- Covers the front of a humanoid robot's pelvis casting and its cable box.
- Datum: the waist axis; x forward, y left, z up from the pelvis reference point.
- The waist's collar has a radius of 44 mm and passes up through the top of the cover.
- Two hip drums, radius 46, lie along y at z = −102.7 and end at y = ±62. They may stay visible.
- A stop lug turns with each leg about the drum's axis, just past the drum's end: from y = ±62.4 outward, and out to a radius of 49.1 mm. With the leg raised far forward it passes the side of this cover.
- The cable box is 54 mm wide and stands 59 mm ahead of the axis, from z = −38 to −132.
- A rear cover meets this part in the plane x = 0. Two 2.9 mm thread-forming screws, 13 long, come forward from it at y = ±57.3, z = −23, and reach 8 mm past that plane.
- It takes scuffs when the robot lies or falls on its front. Dry rooms.
- 3,000 a year.

The cover draws straight forwards from the joint plane, so a two-part mould makes it in PC-ABS. The wall is 2.7 mm thick.

- **Shape:** it is 130 mm wide near the top and narrows to 56 mm between the legs. The front reaches x = 65, which leaves room over the cable box.
- **Openings:** a round opening of 44.9 mm radius clears the waist collar by 0.9 mm. At each hip the sides are cut away to a radius of 50.6 mm about the drum, 4.6 mm clear of it, so the drums show and the cover never bears on them. The legs' stop lugs set this radius: they reach out to 49.1 mm, and a cut of 49.6 mm would clear them by only 0.5 mm. The screws of the front and the rear cover allow 0.2 mm of play each, and moulding and casting add their own tolerances, so a lug could rub. The cut of 50.6 mm clears the lugs by 1.5 mm. The rear cover's designer is asked to cut its hips to the same 50.6 mm, so that the edges meet without a step at the joint plane and the lugs clear that cover too.
- **Fixing:** two posts at the joint plane take the screws from behind, so the front shows no heads. The pilot holes taper from 2.4 to 2.1 mm for the screws to form their thread.

The lower end has no screw and only butts against the rear cover. That keeps the front clean, but a hard scrape could open the seam there.

The model, in CadQuery:

```python
"""Pelvis front cover."""

import math
import cadquery as cq

HIP_Z = -102.7
DRAFT = 1.5
SLOPE = math.tan(math.radians(DRAFT))

PELVIS_R = 46
PELVIS_COLLAR = (44, 2)
PELVIS_COVER = [(-10, -52, 52), (-17, -61, 61), (-55, -65, 65), (-85, -57, 57), (-112, -46, 46), (-134, -33, 33), (-149, -29, 29), (-156, -28, 28)]
PELVIS_COVER_FRONT = [(47, 36, 36), (56, 38, 36), (64, 38, 34), (65, 32, 30), (65, 24, 24), (63, 10, 10), (42, 7, 7), (14, 5, 5)]
# Tapping screws that join the covers: they point along x and clamp a thickness of "grip"
JOIN_D, JOIN_LENGTH, JOIN_GRIP = 2.9, 13, 5
JOIN_SEATS = [(-5, y, -23) for y in (-57.3, 57.3)]

STRIPS = ((0, 2), (1, 5), (4, 6), (5, 9), (8, 10))
SECTIONS = 16   # per step between two rows


def half_section(row, base):
    """The ten corners of a section's control polygon: flank, corner, top, corner, flank."""
    t, u0, u1, top, a, b = row
    a, b = min(a, 0.49 * (u1 - u0)), min(b, 0.98 * (top - base))
    lean = SLOPE * (top - base) * (1 - a / (0.5 * (u1 - u0)))
    sides = []
    for u, way in ((u0, 1), (u1, -1)):
        flank = [(t, u + way * SLOPE * (h - base), h) for h in (base, top - b, top - 0.43 * b)]
        sides.append(flank + [(t, u + way * (lean + 0.43 * a), top), (t, u + way * (lean + a), top)])
    return sides[0] + sides[1][::-1]


def thinned(rows, wall):
    """The rows of the room inside a wall, which also shuts both ends."""
    inner = []
    for k, (t, u0, u1, top, a, b) in enumerate(rows):
        before, after = rows[max(k - 1, 0)], rows[min(k + 1, len(rows) - 1)]
        rates = [out * (after[i] - before[i]) / (after[0] - before[0]) for i, out in ((1, -1), (2, 1), (3, 1))]
        flare = (rates[0] + rates[1]) / 2
        if k == 0:
            shift = math.copysign(wall, after[0] - before[0])
        elif k == len(rows) - 1:
            shift = -math.copysign(wall, after[0] - before[0])
        else:
            shift = wall * flare / math.hypot(1, flare)
        d0, d1, down = (wall * math.hypot(1, r) - r * shift for r in rates)
        inner.append((t + shift, u0 + d0, u1 - d1, top - down, max(a - d0, 1), max(b - down, 1)))
    return inner


def curve(points):
    """A line or Bezier curve through a control polygon of (z, y, x)."""
    p = [cq.Vector(h, u, t) for t, u, h in points]
    return cq.Edge.makeLine(*p) if len(p) == 2 else cq.Edge.makeBezier(p)


def between(net, s):
    """The control polygon at s, from 0 to 1, along the four rows of a step's net."""
    weights = ((1 - s) ** 3, 3 * s * (1 - s) ** 2, 3 * s ** 2 * (1 - s), s ** 3)
    return [tuple(sum(w * c for w, c in zip(weights, values)) for values in zip(*corners)) for corners in zip(*net)]


def lengthened(foot, above):
    """The foot of a flank, moved on along the flank until it is 1 lower."""
    return tuple(f + (f - a) / (above[2] - foot[2]) for f, a in zip(foot, above))


def outline(corners):
    """The closed wire of a section, with its flanks run 1 past the base."""
    corners = [lengthened(*corners[:2])] + corners[1:9] + [lengthened(corners[9], corners[8])]
    return cq.Wire.assembleEdges([curve(corners[a:b]) for a, b in STRIPS] + [curve([corners[9], corners[0]])])


def flow(rows, base=0, wall=0):
    """Half a body, lofted along z through rows (station, from, to, top, corner across, corner high). It runs 1 past its base.
    With wall: the room inside."""
    if wall:
        rows, base = thinned(rows, wall), base - 1
    nets = [half_section(row, base) for row in rows]
    for k, inward in ((0, 1), (-1, -2)):
        lean = math.copysign(0.6 * SLOPE, rows[inward][0] - rows[k][0])
        nets[k] = [(t + lean * (h - base), u, h) for t, u, h in nets[k]]
    steps = [max(math.dist(p[i], q[i]) for i in (0, 9)) for p, q in zip(nets, nets[1:])]

    def handle(k, i, reach):
        rates = [[(b - a) / steps[j] for a, b in zip(nets[j][i], nets[j + 1][i])] for j in (max(k - 1, 0), min(k, len(steps) - 1))]
        rate = [2 * p * q / (p + q) if p * q > 0 else 0 for p, q in zip(*rates)]
        return tuple(c + r * reach for c, r in zip(nets[k][i], rate))

    pieces = []
    for k, step in enumerate(steps):
        net = [[handle(j, i, reach) for i in range(10)] for j, reach in ((k, 0), (k, step / 3), (k + 1, -step / 3), (k + 1, 0))]
        pieces.append(cq.Solid.makeLoft([outline(between(net, n / SECTIONS)) for n in range(SECTIONS + 1)]))
    return cq.Workplane(obj=pieces[0].fuse(*pieces[1:]))


def cones(d0, d1, start, end):
    """Round tapers on the axes of the joining screws, from start to end beyond the seats."""
    solids = []
    for x, y, z in JOIN_SEATS:
        cone = cq.Solid.makeCone(d0 / 2, d1 / 2, end - start, cq.Vector(x + start, y, z), cq.Vector(1, 0, 0))
        solids.append(cone.rotate(cq.Vector(x, y, z), cq.Vector(x + 1, y, z), 37))
    return solids


def bosses(d, reach):
    """Drafted bosses from the face where the screwed pieces meet."""
    return cones(d, d + SLOPE * reach, JOIN_GRIP, JOIN_GRIP + reach)


def pilots():
    """Moulded holes in which tapping screws form their thread."""
    return cones(0.82 * JOIN_D, 0.73 * JOIN_D, JOIN_GRIP - 0.5, JOIN_LENGTH + 0.8)


def make_pelvis_front_cover():
    rows = [row + top for row, top in zip(PELVIS_COVER, PELVIS_COVER_FRONT)]
    # The parting is at x = 0
    skin = flow(rows).intersect(cq.Workplane("YZ").rect(200, 400).extrude(100))
    room = flow(rows, wall=2.7)
    for post in bosses(5.2, 60):
        room = room.cut(post)
    part = skin.cut(room)
    # The hip cuts clear the legs' stop lugs, which reach out to 49.1, by 1.5
    for y in (-80, 18):
        hip = cq.Plane(origin=(0, y, HIP_Z), xDir=(-1, 0, 0), normal=(0, 1, 0))
        part = part.cut(cq.Workplane(hip).circle(PELVIS_R + 4.6).extrude(62))
    r = PELVIS_COLLAR[0] + 0.9
    part = part.cut(cq.Workplane(obj=cq.Solid.makeCone(r, r - 10 * math.tan(math.radians(0.5)), 10, cq.Vector(0, 0, -5), cq.Vector(0, 0, -1))))
    for pilot in pilots():
        part = part.cut(pilot)
    return part


result = make_pelvis_front_cover()
```
